This piece closes the lower front edge of a competition robot's welded aluminium chassis. One is needed a year.

Measure from the middle of the frame, at the front ends and undersides of the two side rails. The rails are tubes 44.5 mm wide and 101.6 mm high, with their outer faces at 292 mm to each side. Two channels, 38.1 mm high, start in the same plane and stand at the same level, with their outer faces at 132 mm to each side. All four are to be joined to this piece. The channels carry the lift, its arms and what they hold, about 20 kg in all, with jolts of 3 g; their rear ends rest on a cross member.

A plastic floor sheet hangs beneath on four M5 screws, 17.8 mm behind the rail ends, at 60 and 180 mm to each side. Its front edge brings about 3 kg, with jolts of 3 g. Name panels 36 mm high are glued across the front. You have 5 mm of room ahead of the rails and 5 mm below them. Hands will grip the ends.

The piece has to lie under the rails and across their ends at once, so an angle is the natural section. I take 38.1 x 38.1 x 3.2 mm 6061-T6, sawn to 584 mm, flush with the rails' outer faces. It welds to rails and channels, and uses 3.2 mm of the 5 mm allowed. The upright leg gives the 36 mm panels a full backing.

The floor's 3 kg at 3 g is about 90 N. Put at the middle of the 495 mm between the rails, it gives 11 N·m and about 9 MPa. The lift brings more: its 20 kg at 3 g is about 590 N. If this piece bore it all, half at each channel, about 125 mm in from the rails, that would add 37 N·m. The 48 N·m together give about 41 MPa. Softened by welding, 6061-T6 still yields only at about 105 MPa, so the section is strong enough.

The four holes are 5.5 mm, on a line 21 mm from the corner, which leaves room for a nut beside the upright leg. They are drilled after welding, so that they match the sheet. The outer edges at both ends get a 0.4 mm chamfer for the hands.

The model, in build123d:

```python
"""Front bottom angle. Its origin is the outer corner, 3.2 mm ahead of the rails' ends and 3.2 mm below their undersides; y runs to the rear, z up."""

from build123d import *

IN = 25.4
CLEARANCE = {3: 3.4, 4: 4.5, 5: 5.5, 6: 6.6, 8: 9, 10: 11}
EDGE_BREAK = 0.4  # chamfer on the cut edges that a hand meets, on pieces too long for the tumbler
FRAME_W = 584
WALL = IN / 8
ANGLE = 1.5 * IN
GAUGE_LINE = 21  # from an angle's corner to its holes
DECK_SCREWS_X = (-180, -60, 60, 180)
LOOM_EYE = 29
Y = Vector(0, 1, 0)


def facing(point, normal, x_dir=None):
    """A place whose z axis points along the normal."""
    return Location(Plane(origin=point, z_dir=normal, x_dir=x_dir))


length = FRAME_W
deck_screws = DECK_SCREWS_X
jack_screws = ()
slots = ()
ties = ()
open_ends = True

with BuildPart() as bar:
    with BuildSketch(Plane.YZ):
        Polygon((0, 0), (ANGLE, 0), (ANGLE, WALL), (WALL, WALL), (WALL, ANGLE), (0, ANGLE), align=None)
    extrude(amount=length / 2, both=True)
    if open_ends:
        outside = [edge for edge in bar.faces().filter_by(Axis.X).edges() if edge.length > ANGLE - WALL / 2]
        chamfer(outside, EDGE_BREAK)
    for size, places in ((5, deck_screws), (6, jack_screws)):
        for x in places:
            with Locations((x, GAUGE_LINE)):
                Hole(CLEARANCE[size] / 2)  # those for the deck are drilled once the frame is welded
    for (x, start), (_, end) in slots:
        with BuildSketch(Plane.XZ):
            with Locations((x, (start + end) / 2)):
                SlotCenterToCenter(abs(end - start), CLEARANCE[6], rotation=90)
        extrude(amount=-WALL, mode=Mode.SUBTRACT)
    for x in ties:
        with Locations(facing((x, 0, LOOM_EYE), Y)):
            Hole(CLEARANCE[4] / 2)

result = bar.part
```
